- Spine of a walking exoskeleton's pelvis: both legs, the electronics and the pilot's supports hang on it. One a year.
- Datum: midway between the leg pivots, on the rear face; x sideways, z up, mm.
- Pivots (±105, 0): bearing cups 42 × 12 enter from behind; 36 clear through.
- Pivot spacer, behind: M8 (±52, ±14), 10 mm dowels (±34, 0).
- Actuator yoke, behind: M8 (±84, 252 and 282), 6 mm dowels (±84, 267).
- In front: corset M6 (±30, 50 and 140); harness M6 (±22 and ±62, 350 and 430); waist hoops M4 (±34.5 and ±92.5, 104).
- Behind: controllers M3 (±24 and ±72, 71 and 201), which shed heat into it; deck M4 (±93, 52 and 216); battery tray M4 (±75, 350 and 430).
- Backpack: M4 from the sides at x ±100, z 90, 168, 392.
- Load: each actuator pushes the yoke 3.5 kN up or down at x ±194, 25 mm behind the rear face; the pivot returns it, as far behind, so the pair also bends the plate out of its plane.

Two bearing seats, some fifty holes and 3.5 kN at each side call for one stiff, accurate plate. I mill it from 7075-T6, with both pivot seats and the dowel holes in one set-up so that the pivots stay parallel.

It is 14 mm thick. That takes a 12 mm cup and leaves a 2 mm lip ahead of it, gives the M8 screws at least 11 mm of thread, and leaves an edge wide enough for the backpack's M4 threads.

The outline is 200 mm wide and swells to 268 mm round the pivots. Windows take out the rest of the weight. Up to z 208 they leave a truss of 15 mm side rails, 14 mm crossbars and diagonals over 9 mm wide. The crossbars lie where the controller and upper corset screws need them, and the inner hoop screws land on the diagonals. Between z 208 and 342 one large window stays open, as the yoke ties the rails there; they widen to 28 mm round its screws.

The rails beside that window are the weak spot. The actuator's axis lies 32 mm behind the plate's middle, so each rail bends with 3.5 kN × 32 mm = 112 N m. At the deck's upper screws 12 of its 16 mm are left: 112 000 / (12 × 14² / 6) = 286 MPa, and the pull adds 21. 7075-T6 yields near 500, but the yoke's overhang bends the rails sideways as well, which this sum leaves out, and the load comes back with every step. The rails must therefore stay 28 mm wide down to z 208, which leaves 24 mm beside the screw hole and halves both figures. As drawn, they don't yet.

CAD program (build123d, mm):

```python
"""Backplate, drawn from behind: the brief's z is y here, and z points backward from the rear face."""

import math
from functools import cache
from build123d import *

ABDUCT_X = 105
PITCH = {2.5: 0.45, 3: 0.5, 4: 0.7, 5: 0.8, 6: 1, 8: 1.25, 10: 1.5}
TAP_DRILL = {2.5: 2.05, 3: 2.5, 4: 3.3, 5: 4.2, 6: 5, 8: 6.8, 10: 8.5}
LEAD_IN = 0.5
DOWEL_D = 6
BACK_T = 14
PIVOT_BEARING = (20, 42, 12)
EAR_R = 29
BACK_HALF, BACK_TOP = 100, 442
FORK_SCREWS = [(x, z) for x in (-52, 52) for z in (-14, 14)]
FORK_DOWELS = [(-34, 0), (34, 0)]
YOKE_SCREWS, YOKE_DOWELS = [(x, z) for x in (-84, 84) for z in (252, 282)], [(-84, 267), (84, 267)]
CORSET_SCREWS = [(x, z) for x in (-30, 30) for z in (50, 140)]
HARNESS_SCREWS = [(22, 350), (62, 350), (22, 430), (62, 430)]
PACK_SCREWS = [(BACK_HALF, z) for z in (90, 168, 392)]
CONTROLLER_X = (-72, -24, 24, 72)
CONTROLLER_Z = 136
CONTROLLER_HOLES = [(0, -65), (0, 65)]
DECK_POSTS = [(x, z) for x in (-93, 93) for z in (52, 216)]
TRAY_SCREWS = [(x, z) for x in (-75, 75) for z in (350, 430)]
WAIST_HOOP_SCREWS = (34.5, 92.5)
CUT = Mode.SUBTRACT
ADD = Mode.ADD


def both_sides(half):
    """A list of (x, y, ...) and its mirror image, as one closed run."""
    return [*half, *((-p[0], *p[1:]) for p in reversed(half) if p[0])]


def outline(corners):
    """A polygon through (x, y) or (x, y, corner radius)."""
    spots, ends = [Vector(c[0], c[1]) for c in corners], []
    for k, corner in enumerate(corners):
        here, r = spots[k], corner[2] if len(corner) > 2 else 0
        back, on = (spots[k - 1] - here).normalized(), (spots[(k + 1) % len(spots)] - here).normalized()
        half = math.acos(max(-1, back.dot(on))) / 2
        reach = r / math.tan(half)
        ends.append((here + back * reach, r and here + (back + on).normalized() * (r / math.sin(half) - r), here + on * reach, r))
    with BuildSketch() as sketch:
        with BuildLine():
            for k, (start, middle, end, r) in enumerate(ends):
                if (start - ends[k - 1][2]).length > 1e-6:
                    Line(ends[k - 1][2], start)
                if r:
                    ThreePointArc(start, middle, end)
        make_face()
    return sketch.sketch


def oblong(x, y, r=0):
    return outline([(x[0], y[0], r), (x[1], y[0], r), (x[1], y[1], r), (x[0], y[1], r)])


def slab(sketch, low, high, mode=ADD, plane=Plane.XY):
    """Extrudes a sketch between two heights over a plane."""
    extrude(plane.offset(low) * sketch, amount=high - low, dir=plane.z_dir, mode=mode)


def rounds(points, d, z0, z1, mode=ADD, plane=Plane.XY):
    with Locations(*(plane.location * Pos(x, y, (z0 + z1) / 2) for x, y in points)):
        Cylinder(d / 2, abs(z1 - z0), mode=mode)


def holes(points, d, z0, z1, plane=Plane.XY):
    rounds(points, d, z0, z1, CUT, plane)


def countersinks(points, d, mouth, z, way, plane=Plane.XY):
    """Opens holes of d to mouth at 90 degrees; way is the side, +1 or -1, that the face at z looks to."""
    deep = (mouth - d) / 2
    with Locations(*(plane.location * Pos(x, y, z - way * deep / 2) for x, y in points)):
        Cone(*(d / 2, mouth / 2)[::way], deep, mode=CUT)


def seats(points, d, z, floor, plane=Plane.XY):
    """A fitting bore from the face at z, with its lead-in."""
    holes(points, d, z, floor, plane)
    countersinks(points, d, d + 2 * LEAD_IN, z, 1 if z > floor else -1, plane)


def tapped(points, d, z, depth, plane=Plane.XY):
    """Blind threads from the face at z, drilled four pitches deeper; depth carries the direction."""
    holes(points, d, z, z + depth, plane)
    holes(points, TAP_DRILL[d], z, z + depth + math.copysign(4 * PITCH[d], depth), plane)


SIDE = Plane.YZ  # sketch (up, backward), height along x
BELT_STRAP_Z = 104
WAIST_HOOP_HOLES = both_sides([(x, BELT_STRAP_Z) for x in WAIST_HOOP_SCREWS])


@cache
def make_backplate():
    right = [(ABDUCT_X + EAR_R, -EAR_R, EAR_R - 0.1), (ABDUCT_X + EAR_R, EAR_R, EAR_R - 6), (BACK_HALF, EAR_R, 8), (BACK_HALF, BACK_TOP, 16)]
    pivots = both_sides([(ABDUCT_X, 0)])
    with BuildPart() as plate:
        slab(outline(both_sides(right)), -BACK_T, 0)
        for base, tip in ((133, 78), (147, 194)):  # a truss, as the load paths run
            slab(outline([(-46, base, 7), (46, base, 7), (14, tip, 7), (-14, tip, 7)]), -BACK_T, 0, CUT)
            for way in (1, -1):
                slab(outline([(way * x, z, 7) for x, z in ((57, base), (85, base), (85, tip), (25, tip))]), -BACK_T, 0, CUT)
        slab(outline(both_sides([(84, 208, 8), (84, 238, 6), (72, 243, 6), (72, 291, 6), (85, 296, 6), (85, 342, 8)])), -BACK_T, 0, CUT)  # the yoke ties the two sides here
        for x, z in (((-85, 85), (358, 422)), ((-20, 20), (-17, 61)), ((42, 84), (34, 64)), ((-84, -42), (34, 64))):
            slab(oblong(x, z, 8), -BACK_T, 0, CUT)
        seats(pivots, PIVOT_BEARING[1], 0, -PIVOT_BEARING[2])
        holes(pivots, 36, -BACK_T, 0)
        holes(FORK_SCREWS + YOKE_SCREWS, 8, -BACK_T, 0)
        holes(FORK_DOWELS, 10, -BACK_T, 0)
        holes(YOKE_DOWELS, DOWEL_D, -BACK_T, 0)
        holes(CORSET_SCREWS + both_sides(HARNESS_SCREWS), 6, -BACK_T, 0)
        holes(DECK_POSTS + TRAY_SCREWS + WAIST_HOOP_HOLES, 4, -BACK_T, 0)
        holes([(x + u, CONTROLLER_Z + v) for x in CONTROLLER_X for u, v in CONTROLLER_HOLES], 3, -BACK_T, 0)
        for way in (1, -1):
            tapped([(z, -BACK_T / 2) for x, z in PACK_SCREWS], 4, way * BACK_HALF, -way * 9.5, SIDE)
    return plate.part


result = make_backplate()
```
